A robot's harness rises through the middle of its oil-filled base joint. This part lines that way, and turns with the column.
- Datum: milled face of the column's deck, z up. A 46 mm hole passes the deck below it; a recess 54 across and 2 deep lies above it.
- Below, it runs through a gear with a 48 mm bore, then in a lip seal for a 45 mm shaft whose lip touches at z −136. The seal is already in place when the column is lowered over it.
- A cable clip begins at z 181; the part must end below it.
- The cores twist ±170° and need at least 300 mm of smooth, covered way. Rubber bushes for a 40 mm hole go in both ends.
- Oil must not get past it at the deck.
- Up to 220°/s; 1,000 a year.

The seal fixes the outside at 45 mm and the bushes fix the bore at 40 mm, which leaves a wall of 2.5 mm. Steel C45 is turned to shape, but turning leaves a fine spiral that can carry oil past the lip. The outside from z −141 to z −130 must therefore be plunge-ground to 45 mm, at Ra 0.2 to 0.8 µm and with no spiral marks, to give the lip a true running surface.

Length comes from the twist. The tube reaches from z −146 to z 177, so 323 mm of harness is covered, and it still ends under the clip.

It is held at the deck only. A band 46.08 mm across and 13 mm long is pressed into the 46 mm hole, which fixes the tube and closes the joint to oil. A collar 53 mm across stops it at the right height and fits the recess.

The lower end tapers to 41.6 mm over its last 5 mm, so that it opens the seal's lip gently when the column comes down. The lip then runs on the full diameter, about 5 mm above the taper.

The model, in build123d:

```python
"""A1 cable tube. Keeps the oil out of the middle of A1, and houses the whole length over which the harness twists"""

from build123d import *

def turned(*profile, rounds=()):
    """A solid of revolution about z from (radius, z) corners; rounds: (corner's number, radius)."""
    with BuildPart() as solid:
        with BuildSketch(Plane.XZ) as half:
            Polygon(*profile, align=None)
            for k, r in rounds:
                fillet(half.vertices().sort_by_distance((*profile[k], 0))[0], r)
        revolve(axis=Axis.Z)
    return solid.part


TUBE_D, TUBE_BORE = 45, 40
TUBE_L, TUBE_TOP, TUBE_PRESS_D = 146, 177, TUBE_D + 1.08  # under and over the deck
TUBE_OUTSIDE = [(TUBE_D / 2, TUBE_TOP), (TUBE_D / 2, 4), (TUBE_D / 2 + 3, 4), (TUBE_D / 2 + 4, 3), (TUBE_D / 2 + 4, 0), (TUBE_PRESS_D / 2, 0), (TUBE_PRESS_D / 2, -13), (TUBE_D / 2, -15),
                (TUBE_D / 2, 5 - TUBE_L), (TUBE_D / 2 - 1.7, -TUBE_L)]

result = turned(*TUBE_OUTSIDE, (TUBE_BORE / 2, -TUBE_L), (TUBE_BORE / 2, TUBE_TOP))
```
